- One layer of a servo motor's rotor core, which carries magnets and their flux.
- Datum: shaft axis, with the key at 90°.
- Shaft: 45.05 mm. The key is 14 wide and its top lies 26.0 from the axis.
- Magnets: two rows, each on half of the 110 mm core. A row has eight magnets, 42.5° wide, with inner faces at radius 45. The second row must sit 7.5° round from the first.
- The magnets need placing while their glue cures.
- The stator around it has a bore of 104.
- Torque 100 N m at peak, speed 4000 rpm. Low inertia is wanted.
- 2.2 million layers a year, 220 to a motor.

At this volume the sheet is stamped from 0.5 mm M400-50A. Over its ribs it measures 92 mm, so it can come from the steel inside the stator's 104 bore and needs no strip of its own.

Eight ribs, 1.5 wide and 1 high, stand between the magnets. The space there is 2.5° at radius 45, or 1.96 mm, so each magnet has about 0.2 mm of play on each side.

The nearest rib lies 3.75° from the keyway's centre. Turned over, the same sheet puts it 3.75° to the other side, which gives the 7.5° between rows from one shape.

Eight 11 mm holes at radius 34 cut inertia. They lie under the pole centres, where the flux divides and little runs round the core. The thinnest bridge, beside the keyway, is about 1.6 mm. The bore is 45.1, an easy fit for stacking, and the keyway is 14.04 wide.

The part in FreeCAD (millimetres):

```python
"""Rotor sheet."""

import FreeCAD as App
import Part
from FreeCAD import Vector

SHEET_T = 0.5
TIP_R = 0.3
POLES = 8
STAGGER = 7.5
CORE_D, CORE_BORE = 90, 45.1
MAGNET_RIB = (1.5, 1)  # width, height
LIGHTENING_D, LIGHTENING_R = 11, 34
ROTOR_KEY = (14, 9, 100, 5.5, 3.8)  # DIN 6885 A: width, height, length, depth in shaft and in hub
POLE_ANGLE = 90 + 180 / POLES + STAGGER / 2  # of the first pole on a rotor sheet, whose keyway is at 90

ORIGIN = Vector(0, 0, 0)
AXIS = Vector(0, 0, 1)


def rounded_block(length, width, corner):
    block = Part.makeBox(length, width, SHEET_T, corner)
    upright = [e for e in block.Edges if e.BoundBox.ZLength > SHEET_T / 2]
    return block.makeFillet(TIP_R, upright)


def rotor_outline():
    rib_w, rib_h = MAGNET_RIB
    core = Part.makeCylinder(CORE_D / 2, SHEET_T)
    rib = rounded_block(2 * rib_h, rib_w, Vector(CORE_D / 2 - rib_h, -rib_w / 2, 0))
    ribs = [rib.rotated(ORIGIN, AXIS, i * 360 / POLES) for i in range(POLES)]
    outline = core.multiFuse(ribs).removeSplitter()
    return outline.rotated(ORIGIN, AXIS, POLE_ANGLE + 180 / POLES)


def rotor_bore():
    key_w, _, _, _, hub_depth = ROTOR_KEY
    # The seam of the bore lies in the keyway
    bore = Part.makeCylinder(CORE_BORE / 2, SHEET_T).rotated(ORIGIN, AXIS, 90)
    width = key_w + 0.04
    keyway = rounded_block(width, CORE_BORE / 2 + hub_depth, Vector(-width / 2, 0, 0))
    return bore.fuse(keyway).removeSplitter()


# The keyway lies half the stagger off a rib, so that the second block is the first turned over
sheet = rotor_outline().cut(rotor_bore())
hole = Part.makeCylinder(LIGHTENING_D / 2, SHEET_T, Vector(LIGHTENING_R, 0, 0))
for i in range(POLES):
    sheet = sheet.cut(hole.rotated(ORIGIN, AXIS, POLE_ANGLE + i * 360 / POLES))

result = sheet.removeSplitter()
Part.show(result)
```
